At each corner of a cart track, a chain sprocket turns between two upright cheeks. Their outer ends stand free and need tying together low down, with a guard against boots and scrap.

- Cheeks: 10 mm plate, 130 mm apart inside, 270 mm high. Datum: their lower edge, 10 mm above the floor.
- Sprocket: 94 mm over the teeth, its axis 180 mm above the datum. It is slid in level from the outer end after the cheeks are in place.
- At two of the corners, a tensioning eye 32 mm across also goes in from the outer end, its centre 144 mm above the datum.
- The chain pulls on the cheeks with up to 6 kN.
- Required: 240 a year

What has to pass over the part sets its height. The sprocket's lowest point is 180 - 47 = 133 mm above the datum, and the eye's is 144 - 16 = 128 mm. A plate 125 mm high clears both, by 3 mm at the eye, and closes as much of the opening as it can. One size then serves all four corners.

It is 130 mm wide, to fit between the cheeks and hold them at their distance while they are welded. At 10 mm it matches them in thickness, so the welds join equal sections and the corner stays square under the chain's pull.

There are no holes or bends: a plain rectangle, laser cut from S235, welded in and painted with the track.

CAD program (FreeCAD, mm):

```python
"""Housing apron, drawn about its own middle: x across between the cheeks, y up. Its lower edge, at y = -62.5, lies on the datum."""

import FreeCAD as App
import Part
from FreeCAD import Vector

HOUSING_W = 150
HOUSING_T = 10
APRON_H = 125

length = HOUSING_W - 2 * HOUSING_T
width = APRON_H
t = HOUSING_T

piece = Part.makeBox(length, width, t, Vector(-length / 2, -width / 2, -t / 2))

result = piece
Part.show(result)
```
